Please design the layer between a small plastic box and the wearer's wrist. The box is fixed to a cloth pad, and four flat plastic heads, 7 mm across and 0.6 mm high, stand out of the pad's underside.

From the box's centre, with y toward the fingers, they sit at (0, -14), (-19, -3), (19, -3) and (0, 2) mm. The pad is 50 mm wide there and its rear edge is at y = -21, with corners of 4 mm radius. A glove's cuff lies against the pad further forward; its edge comes nearest at y = 8.5, and the new layer must not ride up on it.

The box's screws are driven from below through 6 mm holes in the pad, at x = ±16.4 and y = -14.5 and 8.5, before this layer goes on. It is worn against the skin for an hour a day. Yearly need: 30,000.

Hard heads must not be felt through the layer, so I use a soft neoprene fabric 2 mm thick, more than three times the height of a head. It is a plain flat patch, die cut.

Its outline comes from what it covers. It is 50 mm wide, the full width of the pad, and passes the outer heads by 2.5 mm on each side. Placed with its rear edge on the pad's, its 29 mm length ends at y = 8. That is 2.5 mm past the front head and 0.5 mm short of the cuff at the nearest corner. Round corners keep it from peeling: the front two have a radius of 2.5 mm, the rear two 4 mm, like the pad's. At 2.5 mm the rear two would stand 0.6 mm past the pad's rounder ones, with nothing there to cement them to.

It has no holes of its own, since any opening would bring an edge to the skin. The price is service: it hides the rear screws and part of the front ones, so it is cemented on after they are driven and must be peeled off to open the box.

The model, in CadQuery:

```python
"""Wrist lining. The origin is the middle of its rear edge, at half its thickness: y = 0 here is y = -21 from the box's centre."""

import cadquery as cq

WRAP_T = 2
PATCH_R = 2.5
PAD_R = 4  # the pad's rear corners: the lining's own follow them, so that they are cemented to their edge
WRIST_LINING = (50, 29)  # it lies between the heads of the box's studs and the wrist

width, length = WRIST_LINING

result = (
    cq.Workplane("XY")
    .box(width, length, WRAP_T, centered=(True, False, True))
    .edges("|Z and <Y")
    .fillet(PAD_R)
    .edges("|Z and >Y")
    .fillet(PATCH_R)
)
```
